When our spraying helicopter is parked, its rotor must not drop through the bearings. I need a piece that hangs the 15 mm rotor shaft on its upper ball bearing.

The datum is the bearing's top face. The inner ring, which turns with the shaft, reaches from 15 to 20.4 mm diameter. Outside it are the seal and a fixed outer ring, level with it, and neither may be touched. The swashplate comes down to 25 mm above the datum, and the space is free to 20 mm from the shaft's axis.

Rotor, head and main gear weigh about 4 kg, and a landing at three times weight makes that 120 N. The shaft is smooth ground steel with no groove or shoulder here. The piece spins at 1,200 rpm in spray mist and must come off with a hand tool. One per aircraft, 200 a year.

A smooth shaft leaves clamping as the way to hold 120 N. I use a slit ring, 32 mm across and 11 mm high, closed by one M3 screw. A screw pull of 1 kN gives at best 0.15 × 2π × 1,000 = 940 N of hold, so there is plenty left after the ring's own stiffness takes its share. A set screw would mark the shaft and stop the bearing from sliding off.

The lowest 1.5 mm is turned down to 20 mm, so that the collar rests on the inner ring and clears seal and outer ring.

The screw lies 11.5 mm from the axis, which leaves 2.3 mm between its clearance hole and the shaft. Its head sinks into the ring. The thread is cut in the collar itself, so I choose 7075-T6, anodised. The ring is turned and parted off, then the 1.5 mm slit and the screw's holes are milled.

The part in build123d (millimetres):

```python
"""Mast collar."""

from functools import cache
from build123d import *

CLEAR = {3: 3.4, 4: 4.5, 5: 5.5, 6: 6.6, 8: 9.0}
LEAD_IN = 0.5
MAST_D = 15
COLLAR_D, COLLAR_H, MAST_SLIT = 32, 11, 1.5
Y = Vector(0, 1, 0)


def outline(points, radius=0):
    """A face through corners (u, v) or (u, v, radius)."""
    face = Face(Wire.make_polygon([(*p[:2], 0) for p in points]))
    for p in points:
        if r := (p[2] if len(p) > 2 else radius):
            face = face.fillet_2d(r, [face.vertices().sort_by_distance((*p[:2], 0))[0]])
    return face if face.normal_at().Z > 0 else -face


def panel(u0, u1, v0, v1, radius=0):
    return outline([(u0, v0), (u1, v0), (u1, v1), (u0, v1)], radius)


def turn(profile, axis=Axis.Z, mode=Mode.ADD):
    """Revolves a profile of (radius, station) about an axis."""
    plane = Plane(axis.position, z_dir=axis.direction)
    revolve(Face(Wire.make_polygon([plane.from_local_coords((r, 0, s)) for r, s in profile])), axis, mode=mode)


def rod(start, way, d, length, mode=Mode.ADD):
    add(Solid.make_cylinder(d / 2, length, Plane(Vector(start), z_dir=way)), mode=mode)


def hole(start, way, d, depth):
    rod(start, way, d, depth, Mode.SUBTRACT)


def stepped(*steps, chamfer=0.5):
    """An outside from (diameter, from, to), with both ends chamfered."""
    points = [(d / 2, s) for d, a, b in steps for s in (a, b)]
    (r0, s0), (r1, s1) = points[0], points[-1]
    return [(0, s0), (r0 - chamfer, s0), (r0, s0 + chamfer), *points[1:-1], (r1, s1 - chamfer), (r1 - chamfer, s1), (0, s1)]


def through(d, start, end):
    """A bore along z with a lead-in at both ends."""
    turn([(0, start), (d / 2 + LEAD_IN, start), (d / 2, start + LEAD_IN), (d / 2, end - LEAD_IN), (d / 2 + LEAD_IN, end), (0, end)], mode=Mode.SUBTRACT)


COLLAR_SHAPE = stepped((20, 0, 1.5), (COLLAR_D, 1.5, COLLAR_H))


@cache
def make_mast_collar():
    """A slit collar that carries the rotor's weight on the top bearing."""
    with BuildPart() as collar:
        turn(COLLAR_SHAPE)
        through(MAST_D, 0, COLLAR_H)
        extrude(panel(0, COLLAR_D, -MAST_SLIT / 2, MAST_SLIT / 2), COLLAR_H, mode=Mode.SUBTRACT)
        hole((11.5, 0, 6.25), -Y, 3, COLLAR_D)
        hole((11.5, 0, 6.25), Y, CLEAR[3], COLLAR_D)
        hole((11.5, 5, 6.25), Y, 6, COLLAR_D)
    return collar.part


result = make_mast_collar()
```
